The moving table of a ball screw slide. Datum: table centre, z from the mounting plane.

- Load at z = 60: four M6 on 57 x 48, 5 mm pins at y ±24.
- Frame: slot 23.4 wide from z 43.7 to 46.8, widening downward to a room 36.8 wide at z 37.5 and 48 wide below z 24, floor at z 8.8. The frame's rails stand in to y ±21.4 from z 15 to 21.
- Nut at z 30: 26 g6, body 40 long, 8 mm cross hole on top at mid-length; a cap at each end, 23 mm across and 7 long.
- Two steel rails, 80 x 11.5 x 3.6, backs at y ±17.2, centred at z 18; both front edges bevelled, 30° off the sides, from 2.4 mm above the back.
- 3.5 mm balls return at y ±13.7, z 15.5 and 20.5.
- End caps: M3 at y ±8.3, z 13; 2 mm pegs at y ±15.6, z 25.3 and y ±12.7, z 11.5. Band holders: M3 at y ±23.5, z 54.
- A 32 mm seal band crosses, rising at 11° to z 56.6, over a guide with 3 mm pegs at y ±9; a 36.6 x 0.8 cover lies above.
- Switch magnets, 4 x 2, in both flanks, z 33.
- 450 N down at y = 30; 750 N thrust.
- 5,000 a year.

The section is nearly constant along the slide, so it is extruded in 6063-T6, sawn to 80 mm and milled where it has to be true.

- The neck is 21.4 mm wide, with 1 mm to the slot on each side. The top's underside runs 1 mm above the frame.
- The rails lie in milled grooves, and the lips are rolled over their edges. Balls return through 3.8 mm bores in the solid.
- The nut sits in a 26 H7 bore. A 24.2 mm shoulder stops it with its cross hole under an 8 H7 hole, where a stud from above takes the thrust.
- A 35 mm channel, floor at z = 54.5, carries the band guide. Ramps of 11° at both ends keep about 0.5 mm below the band, and grooves hold the cover.
- The edge load bends the channel's floor beside the neck. Counting only the 26 mm between the ramps, 6.7 mm thick: 450 x 19.3 / (26 x 6.7² / 6) = 45 MPa.

CAD program (CadQuery, mm):

```python
"""Table."""

import math
import cadquery as cq

AXIS_Z = 30  # height of the screw
PITCH = {3: 0.5, 4: 0.7, 5: 0.8, 6: 1.0, 8: 1.25}  # ISO metric coarse threads
LEAD_IN = 0.3
PIN_D, PIN_SLOT, PIN_DEPTH = 5, 6, 5  # 5 H9 hole and slot for the buyer's dowels
GUIDE_Z = 18
ROW_V = 2.5
RETURN_Y = 13.7
ROWS_Z = (GUIDE_Z - ROW_V, GUIDE_Z + ROW_V)
RETURN_D = 3.8
BEVEL_ANGLE = 30  # the aluminium is staked over the rails' bevels
BEVEL = math.tan(math.radians(BEVEL_ANGLE))
TABLE_RAIL_H = 11.5
TABLE_RAIL_Y = 17.2
TABLE_RAIL_LAND = 2.4
TABLE_LIP_Y = 20.2
CAP_SCREW = (8.3, 13)
CAP_PEGS = [(15.6, 25.3), (12.7, 11.5)]
CAP_PEG_D = 2
CAP_PEG_L = 2
TABLE_L, TABLE_W, TABLE_TOP, TABLE_UNDER, TABLE_BOTTOM = 80, 60, 60, 47.8, 9.5
FLANK_Y, NECK_Y = 17.5, 10.7
CHANNEL_W, CHANNEL_Z = 35, 54.5
RAMP_X, RAMP_W, RAMP_ANGLE = 13, 34, 11
WORK_HOLES = [(x, y) for y in (-24, 24) for x in (-28.5, 28.5)]  # M6 for the load
WORK_THREAD, WORK_DRILL = 9.5, 11.2
TABLE_PIN_Y = 24
COVER_Z, COVER_T, COVER_LAP = 58, 0.8, 1  # the cover slides in grooves
NUT_D = 26
NUT_BODY_L = 40
NUT_STOP, NUT_STOP_D = NUT_BODY_L / 2 + 0.1, 24.2  # a shoulder stops the nut with its cross hole under the stud
STUD_D = 8
STUD_HEAD = 1.5
STUD_GAP = 0.3
STUD_SEAT_Z = CHANNEL_Z - STUD_GAP - STUD_HEAD
STUD_SINK_D = 10
MAGNET_D, MAGNET_T, MAGNET_Z = 4, 2, 33
PEG_Y = 9
PEG_D = 3
PEG_L = 4
HOLDER_SCREWS = [(-23.5, 54), (23.5, 54)]
SMALL_THREAD, SMALL_DRILL = 6.3, 7.5  # M3 holes in the table's ends


def outline(corners):
    """A face from corners (u, v) or (u, v, radius), given counter-clockwise."""
    points = [c[:2] for c in corners]
    face = cq.Sketch().polygon(points + points[:1])
    for u, v, *radius in corners:
        if radius:
            face = face.reset().vertices(cq.selectors.NearestToPointSelector((u, v, 0))).fillet(radius[0])
    return face.reset()


def both_sides(half):
    """The corners of a symmetric outline from those of its right half."""
    return half + [(-u, *rest) for u, *rest in reversed(half)]


def turned(half):
    """A solid of revolution about z from corners (radius, z)."""
    return cq.Workplane("XZ").polyline(half).close().revolve(360, (0, 0, 0), (0, 1, 0))


def bored(d, depth, lead=LEAD_IN):
    """The room of a hole with a chamfered mouth, down from z = 0."""
    return turned([(0, -depth), (d / 2, -depth), (d / 2, -lead), (d / 2 + lead, 0), (0, 0)])


def tapped(d, thread, drill):
    """The room of a blind thread with its core hole, down from z = 0."""
    core = (d - PITCH[d]) / 2
    return turned([(0, -drill), (core, -drill), (core, -thread), (d / 2, -thread), (d / 2, -LEAD_IN), (d / 2 + LEAD_IN, 0), (0, 0)])


def placed(room, face, places):
    """Copies of a hole's room, sunk into a workplane at the given places."""
    return face.pushPoints(places).eachpoint(lambda loc: room.val().moved(loc), True)


def sides(places):
    return [(side * y, z) for side in (-1, 1) for y, z in places]


def table_section():
    side, channel, rail = TABLE_W / 2, CHANNEL_W / 2, TABLE_RAIL_H / 2
    # the lips are rolled down onto the rail's bevels
    knee = TABLE_RAIL_Y + TABLE_RAIL_LAND
    drop = (TABLE_LIP_Y - knee) * BEVEL
    seat = [(TABLE_LIP_Y, rail + 1.35, 0.5), (TABLE_LIP_Y, rail - drop), (knee, rail), (TABLE_RAIL_Y, rail)]
    under, over = COVER_Z - 0.1, COVER_Z + COVER_T + 0.1
    return both_sides([
        (TABLE_RAIL_Y - 1, TABLE_BOTTOM, 1), *[(y, GUIDE_Z - v, *r) for y, v, *r in seat], *[(y, GUIDE_Z + v, *r) for y, v, *r in reversed(seat)],
        (FLANK_Y, 27.6, 1.5), (FLANK_Y, 37, 4), (NECK_Y, 43.3, 2), (NECK_Y, TABLE_UNDER, 1.2),
        (side, TABLE_UNDER, 0.6), (side, TABLE_TOP, 1.2), (channel, TABLE_TOP, 0.4),
        (channel, over), (channel + COVER_LAP, over), (channel + COVER_LAP, under), (channel, under), (channel, CHANNEL_Z, 0.5)])


RETURN_BORES = sides([(RETURN_Y, z) for z in ROWS_Z])

end = TABLE_L / 2
table = cq.Workplane("YZ", origin=(-end, 0, 0)).placeSketch(outline(table_section())).extrude(TABLE_L)

# ramps under the band
ramp = (
    cq.Workplane("XZ", origin=(0, RAMP_W / 2, 0))
    .polyline([(RAMP_X, CHANNEL_Z), (end, CHANNEL_Z - (end - RAMP_X) * math.tan(math.radians(RAMP_ANGLE))), (end, CHANNEL_Z)])
    .close()
    .extrude(RAMP_W)
)
table = table.cut(ramp).cut(ramp.mirror("YZ"))

# seat of the ball nut
table = table.cut(cq.Workplane("YZ", origin=(-end, 0, AXIS_Z)).circle(NUT_STOP_D / 2).extrude(TABLE_L))
right = cq.Workplane("YZ", origin=(end, 0, 0))
table = table.cut(placed(bored(NUT_D, end + NUT_STOP, 0.5), right, [(0, AXIS_Z)]))

for way in (-1, 1):
    face = cq.Workplane(cq.Plane(origin=(way * end, 0, 0), xDir=(0, way, 0), normal=(way, 0, 0)))
    table = (
        table
        .cut(placed(bored(RETURN_D, end, 0.15), face, RETURN_BORES))
        .cut(placed(tapped(3, SMALL_THREAD, SMALL_DRILL), face, HOLDER_SCREWS + sides([CAP_SCREW])))
        .cut(placed(bored(CAP_PEG_D, CAP_PEG_L + 0.5, 0.15), face, sides(CAP_PEGS)))
        .cut(cq.Workplane("XZ", origin=(0, way * FLANK_Y, MAGNET_Z)).circle(MAGNET_D / 2 + 0.05).extrude(way * MAGNET_T))
    )

top = cq.Workplane("XY", origin=(0, 0, TABLE_TOP))
table = (
    table
    .cut(placed(tapped(6, WORK_THREAD, WORK_DRILL), top, WORK_HOLES))
    .cut(top.center(0, -TABLE_PIN_Y).circle(PIN_D / 2).extrude(-PIN_DEPTH))
    .cut(top.center(0, TABLE_PIN_Y).slot2D(PIN_SLOT, PIN_D, 90).extrude(-PIN_DEPTH))
)

# seat of the nut stud
channel_floor = cq.Workplane("XY", origin=(0, 0, CHANNEL_Z))
table = (
    table
    .cut(channel_floor.circle(STUD_SINK_D / 2).extrude(STUD_SEAT_Z - CHANNEL_Z))
    .cut(bored(STUD_D, STUD_SEAT_Z - AXIS_Z).translate((0, 0, STUD_SEAT_Z)))
    .cut(placed(bored(PEG_D, PEG_L + 0.5), channel_floor, [(0, -PEG_Y), (0, PEG_Y)]))
)

result = table
```
